Where a 3 mm wire rope is folded back into an eye, an oval swaged sleeve clamps the two strands. A rubber stop above it needs a firm, round backing, which the sleeve alone is too small to give.

Datum: the rope's axis, with the sleeve's top face at height 0.
- The sleeve is 9.1 × 5.8 mm and 11 mm long. Its middle is 1.65 mm to the side of the rope.
- The rope's cut tail stands 2 mm out of the sleeve, 3.3 mm to the side of the rope.
- Below the sleeve the strands part round a thimble, whose point reaches up to −14.5 mm.
- The rubber stop has a socket 10 mm deep that grips a 20 mm diameter.

The stop presses down with up to 52 N. The rope's end has no eye yet when this piece is threaded on. 20,000 a year, indoors.

The piece has to spread the stop's load over 20 mm and rest it on a small oval sleeve. I make it an upturned cup, turned from 6061-T6 bar.

- The cup's top is 2.5 mm thick and sits on the sleeve. The 2 mm tail stays 0.5 mm below the surface, so its cut wires don't reach the rubber.
- A 4 mm hole takes the rope and a 3.5 mm hole the tail. With the strands only 3.3 mm apart the two holes run into each other, which does no harm.
- The outside is 20 mm in diameter and 21 mm long. The upper 10 mm goes into the rubber.
- The 15 mm bore clears the off-centre sleeve by 1.3 mm at its far end. The skirt reaches 4 mm past the thimble's point, so it covers the whole sleeve.

Only the tail's hole is off the axis; it is drilled in a jig. The outer edges have 0.4 mm chamfers.

The model, in CadQuery:

```python
"""Collar. Z = 0 is its top face, 2.5 mm above the sleeve's top face."""

import cadquery as cq

COLLAR_D, COLLAR_H, COLLAR_BORE, COLLAR_TOP, ROPE_HOLE, TAIL_HOLE = 20, 21, 15, 2.5, 4, 3.5
ROPE_PAIR = 3.3

bore = (
    cq.Workplane("XY", origin=(0, 0, -COLLAR_H))
    .circle(COLLAR_BORE / 2)
    .extrude(COLLAR_H - COLLAR_TOP)
)

collar = (
    cq.Workplane("XY")
    .circle(COLLAR_D / 2)
    .extrude(-COLLAR_H)
    .edges("%CIRCLE")
    .chamfer(0.4)
    .cut(bore)
)
collar = collar.faces(">Z").workplane(origin=(0, 0, 0)).hole(ROPE_HOLE)
collar = (
    collar.faces(">Z")
    .workplane(origin=(0, 0, 0))
    .pushPoints([(ROPE_PAIR, 0)])  # for the rope's tail
    .hole(TAIL_HOLE)
)

result = collar
```
